- Upper end of a drone's folding leg: joins the leg tube to a hinge under the arm.
- Datum: hinge axis; X outward along the arm, Z up.
- Fork: two ears 10.4 mm apart, rounded to 7 mm radius below the pin. Pin 4 mm; a 0.8 mm washer on each side.
- Stop: flat lips on the fork at z 8.4 take the open leg's load between x 14 and 29.
- Leg tube: 11 mm outside. Open, it points down and 18° outwards; the foot is 230 mm from the hinge.
- Folding: about 104° inwards.
- Latch: cross pin at radius 9.6, 15° above X. Its 5 mm body must lock the leg open and folded; pressed, only its 3 mm neck crosses the leg.
- Load: 47 N up at the foot.
- Outdoors; 2,000 a year.

Landing turns the leg outwards with 47 × 0.071 = 3.3 N m. A heel on the web meets the fork's lips between x 14 and 29 and takes about 155 N. The hinge pin takes the difference, 155 − 47 = 108 N, and the latch need not carry that moment.

The web is 8.2 mm thick, which leaves 0.6 mm of play between the washers. Below it a 16 mm square barrel holds the tube in an 11.2 mm bore, 19.5 mm deep, with 0.1 mm of glue all round. The barrel starts 9 mm from the hinge and so clears the 7 mm ears as the leg swings.

For the latch, a curved slot 3.2 mm wide passes the neck, and a 5.1 mm hole at its first end receives the body when the leg is open. Some 30° on, the slot runs out through the top of the web, whose eye has only 8 mm radius. The folded end is therefore no closed hole but a notch in the eye's rim, 8 − (9.6 − 2.55) = 0.95 mm deep. The body bites 8 − (9.6 − 2.5) = 0.9 mm there: enough for a folded leg, which carries only its own weight, but not for lifting the drone by it. The leg thus locks at both ends of its travel with one pin.

Web, heel and slot are reached from two opposite sides, so the part is milled from a 6061-T6 block. The bore follows on an 18° angle plate.

CAD program (CadQuery, mm):

```python
"""Leg socket."""

import math
import cadquery as cq

GLUE = 0.1  # bond line
PIN_HOLE = 4
LEG_SPLAY = 18
LEG_D = 11
LIP_Z = 8.4
WEB_T = 8.2
BARREL_W = 16
BARREL_FROM = 9
BARREL_TO = 30
BARREL_EDGE = 3
HEEL_X = (14, 29)
SOCKET_DEPTH = 19.5
LATCH_R = 9.6
LATCH_ANGLE = 15
KEYHOLE_D, KEYHOLE_W = 5.1, 3.2
LEG_FOLD = (104.4, 104.4, 103.7, 103.7)  # a front leg lands on its arm's lock nut, a rear foot on the belly


def sin(degrees):
    return math.sin(math.radians(degrees))


def cos(degrees):
    return math.cos(math.radians(degrees))


def polar(radius, degrees):
    return radius * cos(degrees), radius * sin(degrees)


LATCH = polar(LATCH_R, LATCH_ANGLE)


def along_leg(down, out):
    """x and z of a point that far down the leg's axis and that far outboard of it."""
    return down * sin(LEG_SPLAY) + out * cos(LEG_SPLAY), out * sin(LEG_SPLAY) - down * cos(LEG_SPLAY)


def socket_outline():
    eye = BARREL_W / 2  # also the inner edge of the latch track
    track = LATCH_R + KEYHOLE_W / 2
    mouth = math.degrees(math.asin(eye / track))  # where the track runs out through the top
    return (
        cq.Workplane("XZ")
        .polyline([along_leg(0, -eye), along_leg(BARREL_TO, -eye), along_leg(BARREL_TO, eye), (HEEL_X[1], LIP_Z - 3),
                   (HEEL_X[1], LIP_Z), (HEEL_X[0], LIP_Z), (HEEL_X[0] - 4, eye), polar(track, mouth)])
        .threePointArc(polar(track, (mouth + LATCH_ANGLE) / 2), polar(track, LATCH_ANGLE))
        .lineTo(*polar(eye, LATCH_ANGLE))
        .threePointArc(polar(eye, (LATCH_ANGLE + 180 + LEG_SPLAY) / 2), along_leg(0, -eye))
        .close()
    )


KEYHOLES = [LATCH, polar(LATCH_R, LATCH_ANGLE + min(LEG_FOLD))]  # open and folded

barrel = (
    cq.Workplane("XY", origin=(0, 0, -BARREL_TO))
    .rect(BARREL_W, BARREL_W)
    .extrude(BARREL_TO - BARREL_FROM)
    .edges("|Z")
    .fillet(BARREL_EDGE)
    .rotate((0, 0, 0), (0, 1, 0), -LEG_SPLAY)
)
bore = (
    cq.Workplane("XY", origin=(0, 0, -BARREL_TO))
    .circle(LEG_D / 2 + GLUE)
    .extrude(SOCKET_DEPTH)
    .rotate((0, 0, 0), (0, 1, 0), -LEG_SPLAY)
)
pin_hole = cq.Workplane("XZ").circle(PIN_HOLE / 2).extrude(WEB_T / 2, both=True)
keyholes = cq.Workplane("XZ").pushPoints(KEYHOLES).circle(KEYHOLE_D / 2).extrude(WEB_T, both=True)

socket = (
    socket_outline()
    .extrude(WEB_T / 2, both=True)
    .union(barrel)
    .cut(bore)
    .cut(pin_hole)
    .cut(keyholes)
)

result = socket
```
